- First reduction stage in a small floor robot: takes the motor's turn to a crosswise wheel.
- All distances are from the motor's front face, along its shaft.
- The shaft is 2 mm steel, ends at 11, and is knurled over its last 6. A boss 6.15 across stands 1.5 out of the face.
- The wheel is PA6 with 26 teeth of module 0.5, 20° pressure angle, 3 wide. Its axis crosses at 9.57, and 9.0 to the side of the shaft. Its working flanks slant by 5.7°, to suit a right-hand worm.
- Another gear turns 3.7 below the shaft's axis, and its hub stands at 17.8.
- Motor: 1.3 mN m at 7,000 rpm, 3.5 mN m stalled, one direction only. Silicone grease.
- 200,000 a year.

The wheel's pitch radius is 6.5, so a 9.0 centre distance leaves a pitch diameter of 5. One start of module 0.5 then has a lead of 1.57 mm, whose angle is the 5.7° that the wheel's flanks want. The thread is 6 across, which clears the gear below by 0.7.

I mould it in acetal, which slides well on PA6, in a mould split along the axis. Even without friction, the stalled motor could push the thread along with only 2π x 3.5 / 1.57 = 14 N.

The thread is 8 long, centred on the wheel's axis. The wheel's tips, 7.0 from that axis, dip into the thread over 2 x √(7.0² - 6.0²) = 7.2 of its length, so a small error along the shaft, up to 0.4, does no harm. A plain hub of 3.5 mm runs back toward the motor and lengthens the bore to 8.9 mm, so that it covers the whole knurl. It stops 0.6 short of the boss. The 1.97 bore is blind: the shaft meets its floor, which sets the worm's place. A 1.2 hole beyond lets the air out during pressing.

The part in CadQuery (millimetres):

```python
"""Worm. The origin is the middle of its thread, 9.57 from the motor's front face, and +z points away from the motor."""

from math import cos, pi, radians, sin, tan
import cadquery as cq

KNURLED_D = 1.97  # a bore pressed on a knurl, whose rolled crests are 2.18 across and bite by 0.2
VENT_D = 1.2  # the hole in the floor of a blind bore, which its shaft is pressed against
MODULE, PRESSURE, THINNING = 0.5, 20, 0.06
WORM_D, WORM_L, WORM_HUB = 5, 8, 3.5
PINION_TEETH = 16
GEAR_TEETH = 32
MOTOR_SHAFT = 11
MOTOR_FACE_Y = 4.5


def polar(r, angle):
    return r * cos(radians(angle)), r * sin(radians(angle))


PINION_AT = polar(MODULE * (PINION_TEETH + GEAR_TEETH) / 2, 205)
WORM_AT = MOTOR_FACE_Y - PINION_AT[1]  # from the motor's face to the worm's middle


def profile(points):
    """A closed outline through (u, v)."""
    return cq.Workplane("XZ").polyline(points).close()


def blind_bore(mouth, floor, end):
    """A bore for a knurled shaft, which is pressed in until it meets the floor."""
    r = KNURLED_D / 2
    points = [(0, mouth), (r + 0.3, mouth), (r, mouth + 0.3), (r, floor), (VENT_D / 2, floor), (VENT_D / 2, end), (0, end)]
    return profile(points).revolve(360, (0, 0, 0), (0, 1, 0))


lead, root, tip = pi * MODULE, WORM_D / 2 - 1.25 * MODULE, WORM_D / 2 + MODULE
gap = lambda r: lead / 4 + THINNING + (r - WORM_D / 2) * tan(radians(PRESSURE))
section = profile([(root, -gap(root)), (tip + 0.1, -gap(tip + 0.1)), (tip + 0.1, gap(tip + 0.1)), (root, gap(root))])
groove = section.sweep(cq.Wire.makeHelix(lead, 6 * lead, WORM_D / 2), isFrenet=True).translate((0, 0, -3 * lead))

worm = cq.Workplane("XY").cylinder(WORM_L, tip).rotate((0, 0, 0), (0, 0, 1), 90).cut(groove)
hub = cq.Workplane("XY", origin=(0, 0, -WORM_L / 2 - WORM_HUB)).circle(root + 0.3).extrude(WORM_HUB)
worm = worm.union(hub).cut(blind_bore(-WORM_L / 2 - WORM_HUB, MOTOR_SHAFT - WORM_AT, WORM_L / 2))

result = worm
```
